- Holds a drone's battery, forms part of its belly, and slides into the hull from the tail. A flat lid closes it.
- Datum: middle of the front face, at the height of the hull's rail ledges; x across, y aft, z up.
- Tunnel: 74.5 mm wide, from the hull's floor at z = -7 to a roof at z = 15, with grooves 2.5 deep and 4.5 high on both sides. The grooves are 4 mm higher at the tail end, y = 172 to 176.
- Power socket: 16 x 8 mm at x = 26, z = 8, its joint 10 mm ahead of the front.
- Charger pins meet four 6 mm contacts in the tail at x = ±16 and ±24, z = 8.
- Twelve cells, 21.7 x 70.2: two groups end to end, three across (22.7 pitch) and two high (21.8). Together 0.82 kg.
- A fuse, 12.5 x 10 x 6.7, lies under the cells at x = 0, y = 27, and a charging board, 50 x 19, behind them.
- It must not go in backward, must vent gas and must come out by hand.
- A sprung catch on the hull drops into the lid at y = 158 and holds the pack; a thumb on its tab frees it.
- The belly is 66 wide at z = -44.5 in front, rising 5° aft. Its sides lean out to 84 wide in front at the hull's floor.
- 200 a year, outdoors.

Rails, socket housing, cell seats and a sloping belly in one piece would need a costly mould with slides. At 200 a year I print the case in nylon powder and paint it.

Its wall is 1.5 mm thick, but 1.2 round the duct and at the top of the belly's rear. Rails 2.5 mm proud and 4 mm high carry the pack in the tunnel's grooves. Their tapered noses reach full size 8 mm behind the front, and the front edges are chamfered, so the pack finds its way in. Lugs at the rails' tails fit only the higher end of the grooves, which keeps out a pack that is turned round.

The socket sits in a snout in front, with a duct below it for the two leads. Cradles 5 mm thick seat the cells.

At the tail, the contacts lie in wells 2 mm deep, away from stray metal. Five slots of 1.5 x 8 mm let gas out. A recess under the tail, 36 mm wide and 7 deep, gives two fingers a hold.

The part in build123d (millimetres):

```python
"""Battery case, in the drone's own coordinates: the brief's datum lies at (0, -45, 167)."""

import math
from build123d import *

WALL = 1.5
FLOOR_Z = 160
CHIN_Z = 164
KEEL_X, BELLY_X, BELLY_Z, BELLY_RISE = 42, 33, 122.5, 5  # the belly's floor rises to the rear, in degrees
GLUE = 0.1
LEAD_IN = 0.3
CELL_D = 21.7
CELL_PITCH, COLUMN_PITCH, CELL_Z = 21.8, 22.7, 147.7  # the two cells of a column are in parallel; spacers keep the columns apart
PACK_FRONT, PACK_HEEL, PACK_REAR, PACK_TAIL, PACK_X, PACK_TOP = -45, 100, 108, 131, 37, 181.75
LID_T = 1.2
SLIDE = 0.25
PACK_NOSE = 1
CRADLE_YS, CRADLE_T = (-36, 22, 45, 85), 5
RAIL_X = 39.5
RAIL_Z = 167
RAIL_H = 4
RAIL_NOSE = 8
RAIL_TIP = 1.2
KEY_L, KEY_H = 4, 4  # lugs on the rails' tails keep out a pack that is turned round
GRIP_W, GRIP_YS, GRIP_DEPTH = 36, (110, 123), 7  # two fingers hook in under the tail while the thumb presses the catch
PLUG_X = 26
PLUG_Z = 175
PLUG_W = 16
PLUG_H = 8
MAIN_D = 4.4
SNOUT_L, DUCT_L, DUCT_W, DUCT_Z = 10, 3.5, 14.6, 129.5
PLUG_Y = PACK_FRONT - SNOUT_L
CHARGE_XS, CHARGE_Z, CHARGE_WELL_D, CHARGE_WELL = (-24, -16, 16, 24), 175, 6.4, 2
VENT_XS, VENT_Z, VENT = (-8, -4, 0, 4, 8), 171, (1.5, 8)
FUSE_Y = -18
FUSE = (12.5, 10, 6.7)


def rounded(points):
    """A face through (x, y) or (x, y, corner radius)."""
    face = Face(Wire.make_polygon([p[:2] for p in points]))
    for x, y, *radius in points:
        if radius:
            face = face.fillet_2d(radius[0], [face.vertices().sort_by_distance((x, y, 0))[0]])
    return face


def both_sides(half):
    """An outline that is symmetric in x, from its right half."""
    return half + [(-x, *rest) for x, *rest in reversed(half) if x]


def prism(sketch, plane, start, end, mode=Mode.ADD):
    """Extrudes a face in the plane from start to end along its normal, in the part being built."""
    with BuildSketch(plane.offset(start)) as profile:
        add(sketch)
    extrude(profile.sketch, amount=end - start, mode=mode)


def rods(places, d, start, end, plane=Plane.XY, mode=Mode.ADD):
    """Cylinders square to the plane at the places, in the part being built."""
    with BuildSketch(plane.offset(start)) as profile:
        with Locations(*places):
            Circle(d / 2)
    extrude(profile.sketch, amount=end - start, mode=mode)


def holes(places, d, start, end, plane=Plane.XY):
    rods(places, d, start, end, plane, Mode.SUBTRACT)


def block(x, y, z, r=0, plane=Plane.XY, mode=Mode.ADD):
    """A box between the pairs x, y and z, its upright edges rounded by r, in the part being built."""
    prism(oblong(x, y, r), plane, *z, mode)


def oblong(x, y, r=0):
    return rounded([(a, b, r) if r else (a, b) for a, b in ((x[0], y[0]), (x[1], y[0]), (x[1], y[1]), (x[0], y[1]))])


def span(size, middle=0):
    return middle - size / 2, middle + size / 2


CUT, KEEP = Mode.SUBTRACT, Mode.INTERSECT
FAR = 200


def belly_z(y):
    return BELLY_Z + (y - PACK_FRONT) * math.tan(math.radians(BELLY_RISE))


def belly(inset=0):
    """The sloping trough that the case's lower part is cut from."""
    lean = (KEEL_X - BELLY_X) / (FLOOR_Z - BELLY_Z)
    half = [(BELLY_X - inset * 0.8, inset, 2.5 - inset / 2), (BELLY_X - inset + lean * 70, 70)]
    with BuildPart() as part:
        prism(rounded(both_sides(half)), Plane((0, PACK_FRONT, BELLY_Z), x_dir=(1, 0, 0), z_dir=Vector(0, -1, 0).rotate(Axis.X, BELLY_RISE)), -FAR, FAR / 2)
    return part.part


def duct(grow=0):
    """On the battery's front: its two leads rise in it to the socket."""
    with BuildPart() as part:
        block(span(DUCT_W + 2 * grow, PLUG_X), (PACK_FRONT - DUCT_L - grow, PACK_FRONT + 2), (DUCT_Z - grow, PLUG_Z + PLUG_H / 2))
    return part.part


def plug_room(grow, start, end, mode=CUT):
    """A box round the XT60's section, between two places along y, in the part being built."""
    block(span(PLUG_W + 2 * grow, PLUG_X), (start, end), span(PLUG_H + 2 * grow, PLUG_Z), mode=mode)


CELL_PLACES = [(i * COLUMN_PITCH, CELL_Z + k * CELL_PITCH) for i in (-1, 0, 1) for k in (0, 1)]
GROOVE_X = COLUMN_PITCH / 2


def pack_body(inset=0):
    with BuildPart() as part:
        prism(rounded([(PACK_FRONT + inset, 0), (PACK_HEEL + 3 - inset, 0), (PACK_HEEL + 3 - inset, belly_z(PACK_HEEL)), (PACK_REAR - inset, FLOOR_Z - SLIDE - inset), (PACK_FRONT + inset, FLOOR_Z - SLIDE - inset)]), Plane.YZ, -FAR, FAR)
        add(belly(inset), mode=KEEP)
        top = PACK_TOP - LID_T + inset
        side = [(PACK_FRONT + inset, FLOOR_Z - 4), (PACK_REAR - 2 - inset, FLOOR_Z - 4), (PACK_REAR - 2 - inset, FLOOR_Z + inset), (PACK_TAIL - 4 - inset / 2, FLOOR_Z + inset), (PACK_TAIL - inset, CHIN_Z + inset / 2),
                (PACK_TAIL - inset, top), (PACK_FRONT + inset, top)]
        prism(rounded(side), Plane.YZ, inset - PACK_X, PACK_X - inset)
        block(span(GRIP_W + 2 * inset), (GRIP_YS[0] - inset, GRIP_YS[1] + inset), (FLOOR_Z - 1, FLOOR_Z + GRIP_DEPTH + inset), 3 + inset, mode=CUT)
    return part.part


def pack_nose():
    """Chamfers the front edges of the pack's sides, in the part being built; the cut along the top meets only the lid."""
    run = 2 * PACK_NOSE
    prism(rounded([(PACK_FRONT - run, PACK_TOP - 1.6 * PACK_NOSE), (PACK_FRONT + run, PACK_TOP), (PACK_FRONT - run, PACK_TOP)]), Plane.YZ, *span(FAR), CUT)
    for i in (1, -1):
        prism(rounded([(i * (PACK_X - PACK_NOSE), PACK_FRONT), (i * PACK_X, PACK_FRONT + run), (i * PACK_X, PACK_FRONT)]), Plane.XY, FLOOR_Z - SLIDE, FAR, CUT)


FUSE_Z = round(belly_z(FUSE_Y + FUSE[1] / 2) + WALL + 0.2, 1)

contacts = [(x, CHARGE_Z) for x in CHARGE_XS]
with BuildPart() as part:
    add(pack_body())
    pack_nose()
    for i in (1, -1):
        side = sorted((i * (PACK_X - 1), i * RAIL_X))
        with BuildPart():  # a rail, its nose tapered both ways
            for y, out, height in ((PACK_FRONT + 2, PACK_X + 0.3, RAIL_TIP), (PACK_FRONT + RAIL_NOSE, RAIL_X, RAIL_H), (PACK_TAIL, RAIL_X, RAIL_H)):
                with BuildSketch(Plane.XZ.offset(-y)):
                    add(oblong(sorted((i * (PACK_X - 1), i * out)), span(height, RAIL_Z + RAIL_H / 2)))
            loft(ruled=True)
        block(side, (PACK_TAIL - KEY_L, PACK_TAIL), (RAIL_Z, RAIL_Z + RAIL_H + KEY_H))
    add(duct())
    plug_room(WALL, PLUG_Y, PACK_FRONT + 1, Mode.ADD)
    chamfer(part.faces().sort_by(Axis.Y)[0].edges(), LEAD_IN + 0.2)
    add([pack_body(WALL), duct(-LID_T)], mode=CUT)
    with BuildPart(mode=Mode.PRIVATE) as cradles:
        for y in CRADLE_YS:
            block(span(FAR if y > 0 else 1.5 * COLUMN_PITCH), span(CRADLE_T, y), (0, CELL_Z - 6))
        add(belly(WALL / 2), mode=KEEP)
        holes(CELL_PLACES, CELL_D + GLUE / 2, *span(2 * FAR), Plane.XZ)
        block(span(MAIN_D + 3, -GROOVE_X), (0, FAR), (0, FAR), mode=CUT)  # for the minus lead
    add(cradles.part)
    block(span(FUSE[0]), span(FUSE[1], FUSE_Y), (belly_z(FUSE_Y) + 1, FUSE_Z))
    rods(contacts, CHARGE_WELL_D + 2, -PACK_TAIL, CHARGE_WELL + WALL - PACK_TAIL, Plane.XZ)
    holes(contacts, CHARGE_WELL_D, -PACK_TAIL, CHARGE_WELL - PACK_TAIL, Plane.XZ)
    holes(contacts, 4.1, -PACK_TAIL, CHARGE_WELL + WALL - PACK_TAIL, Plane.XZ)
    prism([oblong(span(VENT[0], x), span(VENT[1], VENT_Z)) for x in VENT_XS], Plane.XZ, -PACK_TAIL, WALL - PACK_TAIL, CUT)
    plug_room(GLUE / 2, PLUG_Y, PACK_FRONT + 2)

result = part.part
```
